Across the palm of an electric hand runs a shaft that takes the torque from a slip clutch on one side to the fingers' toothed sector on the other.

Places from the inner face of the thumb-side frame, in mm:
- Plain bushes: bore 4 at -3 to 0, bore 5 at 27 to 32, bore 4 at 52.5 to 55.5.
- Sector at 12 to 20, axis 21.2 away: module 0.8, cut to 43 teeth, profile shift -0.4. Ratio 4.3.
- Beside the sector, at 10 to 12 and 20 to 22, steel levers come to rest on the shaft when the hand is wide open. They are shaped for 6.4 across. Sector and levers move with the fingers, which have up to 0.3 of play endways each way.
- Clutch hub at 44.6 to 52.3: bore 5 with two flats, 4.15 apart.

The shaft goes in from the thumb's side, through the middle bush and the waiting hub. It turns 200° to and fro, with 3.1 N m at most. 200 a year.

Because it enters from one side, the shaft has to become thinner toward the far end: 6.4 mm body, 4.95 mm through the middle bush and hub, 3.95 mm in the last bush. Shoulders 0.2 mm from the first two bushes hold it endways.

The ratio asks for 10 teeth, cut on the shaft itself and shifted by +0.4 against undercut. They are 6.6 mm long, 0.7 mm short of the sector at each end, to clear the levers: the shaft can shift 0.2 mm one way and the fingers 0.3 mm the other, which leaves 0.2 mm. With teeth 7.4 mm long, 0.3 mm short at each end, a lever could overlap them by 0.2 mm and catch on them as the hand opens. The root is 6.64 mm, above the 6.4 mm body, so the hob runs out freely.

At 3.1 N m the teeth carry 775 N, which bends the shaft between its bushes at about 220 MPa. Two flats, 4.1 mm apart, take the hub's torque; counting only the circle between them, that section twists at 230 MPa.

It is turned in 16MnCr5 against a centre, since it is 58 mm long and thin, then flatted, hobbed, case-hardened and ground on its journals.

The part in build123d (millimetres):

```python
"""Main shaft, standing on its thumb-side end.

Z = 0 is that end, at -2.9 from the inner face of the thumb-side frame; Z runs toward the clutch hub.
Values named X count along the same line from the hand's own zero, where that inner face is at -25.
"""

import math
from build123d import *

def polar(centre, radius, angle):
    return centre[0] + radius * math.cos(math.radians(angle)), centre[1] + radius * math.sin(math.radians(angle))


MAIN_PINION = (0.8, 10, 0.4)
BACKLASH, TOPPED = 0.08, 0.1  # in modules: off each gear's tooth, and off the pinions' tips, so that they can be hardened


def tip_d(gear):
    module, teeth, shift = gear
    return module * (teeth + 2 + 2 * shift - 2 * TOPPED * (shift > 0))


PIVOT_D = 5
RUN = 0.05
OUTER_CHEEK_X = (-30, -25)
SIDE_PLATE_X = (27.5, 32)
HUB_X = -9
PINION_W, MAIN_D = 6.6, 6.4  # the main shaft's teeth, short enough to clear the levers beside the sector, and its body
SLEEVE_FLANGE = (7, 10)
RING_TIP_D = 19.7
BEARING = (4, 8, 3)  # plain bushes at the shaft's ends: bore, outside, width
NOSE_BEARINGS_X = (20.8, SIDE_PLATE_X[0])
NOSE_END = NOSE_BEARINGS_X[1] + BEARING[2]
MAIN_FLAT = 2.05
CLUTCH_X = (19.6, 27.3)


def stepped(steps, edge, inside=False):
    """Points (radius, z) along steps (diameter, from z, to z), with a chamfer on each corner that stands out."""
    out, points = -1 if inside else 1, []
    for k, (d, z0, z1) in enumerate(steps):
        for z, way, other in ((z0, 1, k - 1), (z1, -1, k + 1)):
            rise = out * (d - steps[other][0]) / 2 if 0 <= other < len(steps) else edge * 2
            size = min(edge, rise / 2, (z1 - z0) / 3)
            points += [(d / 2 - out * size, z), (d / 2, z + way * size)][::way] if size > 0.08 else [(d / 2, z)]
    return points


def from_x(start, *steps):
    """Steps (diameter, the X where it ends) as (diameter, from z, to z) on a piece that begins at X = start."""
    ends = [start, *(x for _, x in steps)]
    return [(d, a - start, b - start) for (d, _), a, b in zip(steps, ends, ends[1:])]


MAIN_X = OUTER_CHEEK_X[1] - BEARING[2] + 0.1
STUB_END, MAIN_BUSH_X, MAIN_FLOAT = NOSE_END - 0.1, SLEEVE_FLANGE[0] - 5, 0.2
MAIN_TEETH_X = (HUB_X - PINION_W / 2, HUB_X + PINION_W / 2)
MAIN_SHAFT = (from_x(MAIN_X, (BEARING[0] - RUN, OUTER_CHEEK_X[1] + MAIN_FLOAT), (MAIN_D, MAIN_TEETH_X[0]), (tip_d(MAIN_PINION), MAIN_TEETH_X[1]),
                     (MAIN_D, MAIN_BUSH_X - MAIN_FLOAT), (PIVOT_D - RUN, SIDE_PLATE_X[0] - MAIN_FLOAT), (BEARING[0] - RUN, STUB_END)), [], 0.2)
MAIN_FLAT_START = CLUTCH_X[0] - MAIN_X


def turned(shape):
    """The solid of revolution about Z."""
    outside, inside, edge = shape
    bore = stepped(inside, min(edge, 0.3), inside=True) if inside else [(0, 0), (0, outside[-1][2])]
    with BuildPart() as blank:
        with BuildSketch(Plane.XZ):
            Polygon(*stepped(outside, edge), *reversed(bore), align=None)
        revolve(axis=Axis.Z)
    return blank.part


def tooth_flank(gear, internal=False):
    """Points (radius, degrees from the tooth's middle) up one involute flank; of a ring gear, up the flank of a gap."""
    module, teeth, shift = gear
    pitch, pressure = module * teeth / 2, math.radians(20)
    base = pitch * math.cos(pressure)
    low, high = (RING_TIP_D / 2, pitch + module * (1.25 + shift)) if internal else (pitch - module * (1.25 - shift), tip_d(gear) / 2)
    half = (math.pi / 2 + 2 * shift * math.tan(pressure) + (BACKLASH if internal else -BACKLASH)) / teeth + math.tan(pressure) - pressure
    start = max(low, base)
    radii = [low] * (low < base) + [start, start + 0.4 * (high - start), high]
    rolls = [math.acos(min(base / r, 1)) for r in radii]
    return [(r, math.degrees(half - math.tan(roll) + roll)) for r, roll in zip(radii, rolls)]


def toothed(gear, internal=False):
    """A gear's face, with a tooth on +X; for a ring gear, its hollow."""
    flank, step, edges = tooth_flank(gear, internal), 360 / gear[1], []
    for k in range(gear[1]):
        rising, falling = ([polar((0, 0), r, k * step + way * a) for r, a in flank] for way in (-1, 1))
        for side in (rising, falling):
            edges += [Edge.make_line(*side[:2])] * (len(side) > 3) + [Edge.make_three_point_arc(*side[-3:])]
        edges.append(Edge.make_three_point_arc(rising[-1], polar((0, 0), flank[-1][0], k * step), falling[-1]))
        edges.append(Edge.make_three_point_arc(falling[0], polar((0, 0), flank[0][0], (k + 0.5) * step), polar((0, 0), flank[0][0], (k + 1) * step - flank[0][1])))
    face = Face(Wire(edges))
    return face if face.normal_at().Z > 0 else -face


def tooth_gaps(gear, z0, z1):
    """What the hob takes from a blank between two heights."""
    return Solid.extrude(Pos(0, 0, z0) * Face(Wire.make_circle(tip_d(gear) / 2 + 1), [toothed(gear).outer_wire()]), (0, 0, z1 - z0))


def hobbed(blank, gear, z0, z1):
    with BuildPart() as wheel:
        add(turned(blank))
        add(tooth_gaps(gear, z0, z1), mode=Mode.SUBTRACT)
    return wheel.part


with BuildPart() as shaft:
    add(hobbed(MAIN_SHAFT, MAIN_PINION, *MAIN_SHAFT[0][2][1:]))
    with Locations((0, 0, MAIN_FLAT_START)):
        with PolarLocations(MAIN_FLAT, 2):
            Box(2, 6, STUB_END - CLUTCH_X[0], align=(Align.MIN, Align.CENTER, Align.MIN), mode=Mode.SUBTRACT)

result = shaft.part
```
